- Lets a remote control's infrared light reach a receiver inside a ball robot, and hides the electronics from view.
- It closes a notch in a 2.5 mm wall, 17.8 mm wide at its foot, 17.2 mm at its top and 16.3 mm high, open at the bottom until the housing is set on its base.
- Datum: middle of the notch's lower edge, on the wall's inner face.
- Behind the wall is a guide groove, 23.6 mm wide and 3 mm deep (2.7 mm at a height of 18 mm, as the wall leans in by 1°), with lips that reach in to 9.3 mm either side of the middle.
- The receiver's board, 24 mm wide, is fitted afterwards from below. Its upper face is 16 mm above the datum and its front edge 6.5 mm behind it. The housing's roof is at 21.5 mm.
- The window must stay in while the open housing is handled, without screws or glue.
- It may stand up to 8 mm proud of the wall. 4,000 a year.

The window needs a plastic that passes infrared and looks dark. Tinted red polycarbonate does both and is tough enough for a knock from a ball.

The body is 17 x 16 mm, with 0.4 mm of play each side at the notch's foot and 0.1 mm near its top, and stands 2.5 mm proud with a shallow dome in front. Behind the wall a flange, 23 x 18 x 2.5 mm, slides in the groove, so the window can't be pushed in or pulled out.

That leaves the way it came in, downward. Two tongues, 3.4 mm wide, reach back from the flange and lie about 0.2 mm above the board, overlapping it by 3.4 mm. Once the board is screwed in, the window is trapped.

The body is cored from behind to a 1.6 mm front skin, apart from the dome, which keeps the moulding thin and the light's path short. The mould parts at the flange and needs no slides.

The part in FreeCAD (millimetres):

```python
"""Receiver window. z points out of the wall, y up; the flange's front face is z = 0, 0.4 mm behind the datum on the wall's inner face."""

import math
import FreeCAD as App
import Part
from FreeCAD import Vector

WALL = 2.5
THIN = 2
DRAFT = 1
BASE_H = 72
EYE_W, EYE_H, EYE_PROUD = 17, 16, 2.5  # receiver window
RECEIVER_Z = 88
EYE_TONGUE = (7, 3.4, 7)  # two tongues of the window lie over the receiver board, which keeps it in: x, width, length


def rect(x0, x1, y0, y1, z, r=0):
    if not r:
        return Part.makePolygon([Vector(x0, y0, z), Vector(x1, y0, z), Vector(x1, y1, z), Vector(x0, y1, z), Vector(x0, y0, z)])
    corners = [(x1 - r, y0 + r, 270), (x1 - r, y1 - r, 0), (x0 + r, y1 - r, 90), (x0 + r, y0 + r, 180)]
    arcs = [Part.makeCircle(r, Vector(x, y, z), Vector(0, 0, 1), a, a + 90) for x, y, a in corners]
    edges = []
    for arc, following in zip(arcs, arcs[1:] + arcs[:1]):
        edges += [arc, Part.makeLine(arc.Vertexes[-1].Point, following.Vertexes[0].Point)]
    return Part.Wire(edges)


def pad(x0, x1, y0, y1, z0, z1, r=0, draft=DRAFT):
    """Extrudes the rectangle from z0 to z1, narrowing by the draft."""
    start = rect(x0, x1, y0, y1, z0, r)
    if not draft:
        return Part.Face(start).extrude(Vector(0, 0, z1 - z0))
    d = abs(z1 - z0) * math.tan(math.radians(draft))
    end = rect(x0 + d, x1 - d, y0 + d, y1 - d, z1, r - d if r else 0)
    return Part.makeLoft([start, end], True, True)


face, dome = WALL + 0.4 + EYE_PROUD, 9
window = pad(-EYE_W / 2 - 3, EYE_W / 2 + 3, 0, EYE_H + 2, 0, -WALL, 1, 0)
eye = pad(-EYE_W / 2, EYE_W / 2, 0, EYE_H, 0, face, 1, 2)

centre = Vector(0, EYE_H / 2, face + 2.5 - dome)
lens_angle = math.degrees(math.asin((face - 0.2 - centre.z) / dome))
lens = Part.makeSphere(dome, centre, Vector(0, 0, 1), lens_angle, 90)

window = window.multiFuse([eye, lens])
window = window.cut(pad(THIN - EYE_W / 2, EYE_W / 2 - THIN, THIN, EYE_H - THIN, -WALL, face - 1.6, 1, 2))

middle, wide, long = EYE_TONGUE
tongues = [
    pad(x - wide / 2, x + wide / 2, RECEIVER_Z - BASE_H + 0.1, EYE_H + 2, -WALL, -WALL - long)
    for x in (-middle, middle)
]
window = window.multiFuse(tongues).removeSplitter()

result = window
Part.show(result)
```
